The operator of a solar-panel brush wears its electrics on a 40 mm belt, in spray and dew. Design the box without its lid. Datum: middle of its back; x across, y along, z toward the lid, in mm.

- Lid with foam gasket on the rim at z 48; M3 screws at x ±32, y ±58.
- Circuit board 48 x 60, underside at z 7; M3 screws at x -22 and 18, y -41 and 11. With plugs it reaches z 24.6.
- Switches on the lid hang down to z 30.5.
- Battery socket in the +y end: 20 mm thread at x -5, z 33.5.
- Cable gland in the -y end: 12 mm thread at x 0, z 33.5.
- The belt runs along x behind the box, under a plate 5 off the back; M3 screws at x ±22, y -8 and 44.
- All screws are reopened for service.
- 200 a year.

Closed, smooth walls keep spray out and give the gasket an even rim, so the box is moulded in ABS. At 200 a year the mould must stay simple. Everything draws along z, with 1 degree of draft on walls and posts, the halves part at the rim, and the two holes in the end walls are drilled afterwards in a jig, so no slides are needed.

The box is 64 x 116 x 48 mm with 2 mm walls. The lid's screws sit in 9 mm ears at the corners, outside the room, which leaves it free for wiring. Four posts inside lift the board to z 7. Four more on the back, 5 mm high and 8 across, carry the belt's plate. Along y they leave 44 mm between them for the 40 mm belt.

Threads cut in ABS would wear with service, so ears and posts have tapered 4 mm holes for heat-set M3 inserts. Fillets at the posts' roots spread the belt's pull.

The part in CadQuery (millimetres):

```python
"""Switch box."""

import math
import cadquery as cq

BOX_W = 64
BOX_L = 116
BOX_H = 48
BOX_WALL = 2
BOX_R = 6
BOX_DRAFT = 1
INSERT_HOLE, PIN_DRAFT = 4, 0.6  # tapered holes for the heat-set inserts
EAR_D = 9
EAR_H = 8
KEEPER_Y = 18
KEEPER_SPAN = (44, 52)
KEEPER_GAP = 5
POST_D = 8
KEEPER_HOLES = [(x * KEEPER_SPAN[0] / 2, KEEPER_Y + y * KEEPER_SPAN[1] / 2) for x in (-1, 1) for y in (-1, 1)]
LID_HOLES = [(x * BOX_W / 2, y * BOX_L / 2) for x in (-1, 1) for y in (-1, 1)]
BOARD_X = -2
BOARD_Y = -15
BOARD_Z = 7
BOARD_HOLES = [(x * 20, y * 26) for x in (-1, 1) for y in (-1, 1)]
PORT_Z = 33.5
INLET_X = -5
Y = cq.Vector(0, 1, 0)
Z = cq.Vector(0, 0, 1)


def rod(d, start, way, length):
    return cq.Solid.makeCylinder(d / 2, length, start, way)


def box_room(rim=BOX_WALL):
    return cq.Sketch().rect(BOX_W - 2 * rim, BOX_L - 2 * rim).vertices().fillet(BOX_R - rim)


def on_wall(way, along, z):
    """A point on the outside of the box's wall that faces way, and the way out of that wall."""
    draft = math.radians(BOX_DRAFT)
    reach = abs(way.x) * BOX_W / 2 + abs(way.y) * BOX_L / 2 - (BOX_H - z) * math.tan(draft)
    return way * reach + cq.Vector(abs(way.y), abs(way.x), 0) * along + Z * z, way * math.cos(draft) - Z * math.sin(draft)


(INLET_MOUTH, INLET_WAY), (GLAND_MOUTH, GLAND_WAY) = on_wall(Y, INLET_X, PORT_Z), on_wall(-Y, 0, PORT_Z)
BOX_HOLES = [(INLET_MOUTH, -INLET_WAY, 20.25),  # for a GX20 socket
             (GLAND_MOUTH, -GLAND_WAY, 12.2)]  # for an M12 gland


def boss(d, start, way, length, draft=BOX_DRAFT):
    """A drafted boss or pin that has the size d at its root."""
    return cq.Solid.makeCone(d / 2, d / 2 - length * math.tan(math.radians(draft)), length, cq.Vector(*start), way)


def post_roots(body, z):
    """The edges where the posts stand on the face at height z."""
    return body.edges("%CIRCLE").filter(
        lambda e: abs(e.Center().z - z) < 0.001 and abs(e.radius() - POST_D / 2) < 0.001
    )


def box_moulding():
    rim = cq.Workplane("XY", origin=(0, 0, BOX_H))
    box = (
        rim.placeSketch(box_room(0))
        .extrude(-BOX_H, taper=BOX_DRAFT)
        .faces("<Z")
        .edges()
        .fillet(1.5 * BOX_WALL)
    )
    for x, y in LID_HOLES:
        box = box.union(boss(EAR_D, (x, y, BOX_H), -Z, EAR_H))
    box = box.edges("%BSPLINE").filter(lambda e: e.Center().z > BOX_H - EAR_H).fillet(BOX_WALL / 2)
    for x, y in LID_HOLES:
        box = box.cut(boss(INSERT_HOLE, (x, y, BOX_H), -Z, EAR_H - 2, PIN_DRAFT))
    room = (
        rim.placeSketch(box_room())
        .extrude(BOX_WALL - BOX_H, taper=BOX_DRAFT)
        .faces("<Z")
        .edges()
        .fillet(BOX_WALL / 2)
    )
    box = box.cut(room)
    for x, y in BOARD_HOLES:
        box = box.union(boss(POST_D, (BOARD_X + x, BOARD_Y + y, BOX_WALL), Z, BOARD_Z - BOX_WALL))
    box = post_roots(box, BOX_WALL).fillet(BOX_WALL / 4)
    for x, y in BOARD_HOLES:
        box = box.cut(boss(INSERT_HOLE, (BOARD_X + x, BOARD_Y + y, BOARD_Z), -Z, BOARD_Z - BOX_WALL, PIN_DRAFT))
    for x, y in KEEPER_HOLES:
        box = box.union(boss(POST_D, (x, y, 0), -Z, KEEPER_GAP))
    box = post_roots(box, 0).fillet(BOX_WALL / 4)
    for x, y in KEEPER_HOLES:
        box = box.cut(boss(INSERT_HOLE, (x, y, -KEEPER_GAP), Z, KEEPER_GAP, PIN_DRAFT))
    return box


box = box_moulding()
for mouth, way, d in BOX_HOLES:
    box = box.cut(rod(d, mouth - way, way, BOX_WALL + 2))

result = box
```
